This rail runs across the back of a robot cell at table height, between posts 1,130 mm apart. Twelve a year. The same section must also serve the other three sides.

Heights are from its underside, depths from its outer face, x from the middle. The top is at 100 mm and the depth is 45 mm, like the posts where they meet the side rails.
- Below: angle brackets, M8 at x = ±533, depth 30.
- Above: the deck, M6 at x = ±380, depth 30. Deck and test stations load the rail with up to 1,000 N at mid-length.
- Above: a 6 mm plastic pane, its outer face near depth 8, standing 10 mm deep in the rail.
- Behind: a sheet panel lies on the outer face, M5 at x = ±480, height 18.
- On the other sides, a 2 mm panel set 3 mm in ends 1.5 mm below the rail and needs a stop behind it. On two of them the panel has quarter-turn locks, whose 3 mm tongues reach 5 mm up into the rail at depth 13.5 to 16.5.

One section for four sides points to an extrusion in 6063-T6, sawn to 1,130 mm, drilled in a jig and anodised.

The glazing slot is 7 mm wide and 10 mm deep, so the 6 mm pane has 1 mm of play. A lip 6 mm thick hangs 16 mm below the rail, its face 5 mm in. The panels of the other sides close against it with 14.5 mm of overlap. On this rail it has no work, which is the price of sharing the section. A small groove, 4 mm wide and 7 mm deep, runs beside it for the lock tongues, with 0.5 mm on either side of them and 2 mm above; here it is idle too.

The void is 30 × 74 mm. Its walls follow the threads: 12 mm below for M8, 14 mm above for M6, and 6 mm outside for the panel's M5. Under the glazing slot 4 mm remain.

At 1,000 N in the middle, 282,500 N mm on about 2.9 million mm⁴ gives 6 MPa and under 0.2 mm of sag, so the deck stays flat.

The part in build123d (millimetres):

```python
"""Rear band rail. hand: 1 on the right side, -1 on the left, where the beams meet it."""

import math
from build123d import *

WIDTH = 1220
BAR = 45
BAND_LOW = 778
BAND_TOP = 878
SPAN_X = WIDTH - 2 * BAR
SLOT_IN = 8
SLOT_DEEP = 10
PANE_T = 6
SLOT_PLAY = 1
LINE = 30
BRACKET_HOLE = 32
REBATE_T, REBATE_H, REBATE_SCREW = 6, 16, 480  # the band's lip behind the panels
PANEL_T = 2
PANEL_IN = 3
BEAM = (100, 50, 8)
BEAM_APART = 380
ARM_PAD = 5
DECK_SCREW = 380  # along the rails, from their middle
REAR_LAP = 24
REAR_SCREW = 480
ARM_AT = (0, -70, BAND_TOP - BEAM[1] + ARM_PAD)
CUT = Mode.SUBTRACT
MIDDLE = ((0, 0),)
X = Vector(1, 0, 0)
Y = Vector(0, 1, 0)
FRONT, SIDE = Plane.XZ, Plane.YZ  # (x, z) seen from -y; (y, z) seen from +x
BACK = Plane((0, 0, 0), X, Y)
sin = lambda a: math.sin(math.radians(a))
tan = lambda a: math.tan(math.radians(a))


def grid(dx, dy, x=0, y=0):
    return [(x + i * dx / 2, y + j * dy / 2) for i in ((-1, 1) if dx else (0,)) for j in ((-1, 1) if dy else (0,))]


def rectangle(x0, x1, y0, y1, r=0):
    return [(x0, y0, r), (x1, y0, r), (x1, y1, r), (x0, y1, r)]


def outline(corners):
    """A flat face through corners (x, y) or (x, y, radius)."""
    points, runs = [Vector(*c[:2]) for c in corners], []
    for k, (corner, p) in enumerate(zip(corners, points)):
        r = corner[2] if len(corner) > 2 else 0
        a, b = (points[k - 1] - p).normalized(), (points[(k + 1) % len(points)] - p).normalized()
        half = a.get_angle(b) / 2
        runs.append([p + a * (r / tan(half)), p + (a + b).normalized() * (r / sin(half) - r), p + b * (r / tan(half))] if r else [p])
    edges = [Edge.make_three_point_arc(*run) for run in runs if len(run) > 1]
    edges += [Edge.make_line(a[-1], b[0]) for a, b in zip(runs, runs[1:] + runs[:1]) if (a[-1] - b[0]).length > 1e-6]
    return Face(Wire.combine(edges)[0])


def prism(corners, z0, z1, on=Plane.XY, mode=Mode.ADD):
    extrude(on.offset(z0) * outline(corners), z1 - z0, dir=on.z_dir, mode=mode)


def rod(d, z0, z1, spots=MIDDLE, on=Plane.XY, mode=Mode.ADD):
    with Locations(*[on.location * Pos(x, y, (z0 + z1) / 2) for x, y in spots]):
        Cylinder(d / 2, abs(z1 - z0), mode=mode)


def bore(d, z0, z1, spots=MIDDLE, on=Plane.XY):
    rod(d, z0, z1, spots, on, CUT)


SLOT = SLOT_IN + PANE_T + SLOT_PLAY
BAND_H = BAND_TOP - BAND_LOW
REBATE_IN = PANEL_IN + PANEL_T
REBATE_SCREWS = [(x, -REBATE_H / 2 - 1) for x in (-REBATE_SCREW, 0, REBATE_SCREW)]
BAND_SECTION = ([(0, 0), (REBATE_IN, 0), (REBATE_IN, -REBATE_H), (REBATE_IN + REBATE_T, -REBATE_H), (REBATE_IN + REBATE_T, 0), (13, 0), (13, 7), (17, 7), (17, 0),
                 (BAR, 0), (BAR, BAND_H), (SLOT, BAND_H), (SLOT, BAND_H - SLOT_DEEP), (SLOT_IN, BAND_H - SLOT_DEEP), (SLOT_IN, BAND_H), (0, BAND_H)],
                [rectangle(6, BAR - 9, 12, BAND_H - 14, 3)])


def profile(section, z0, z1, on):
    prism(section[0], z0, z1, on)
    for void in section[1]:
        prism(void, z0, z1, on, CUT)


span = SPAN_X
hand = 0
rear = True

with BuildPart() as part:
    profile(BAND_SECTION, -span / 2, span / 2, SIDE)
    bore(8, 0, 13, grid(span - 2 * BRACKET_HOLE, 0, 0, LINE))
    bore(6, BAND_H - 15, BAND_H, grid(2 * DECK_SCREW, 0, 0, LINE))
    if hand:
        bore(8, BAR - 10, BAR, grid(BEAM_APART, 0, hand * ARM_AT[1], BRACKET_HOLE + BEAM[1] - BAND_H), BACK)
    if rear:
        bore(5, -7, 0, grid(2 * REAR_SCREW, 0, 0, REAR_LAP - 6), FRONT)
    elif hand < 0:
        bore(5, -REBATE_IN - REBATE_T, -REBATE_IN, REBATE_SCREWS, FRONT)
    else:
        bore(6, -REBATE_IN - REBATE_T, -REBATE_IN, REBATE_SCREWS[1:2], FRONT)  # the panel's ejector

result = part.part
```
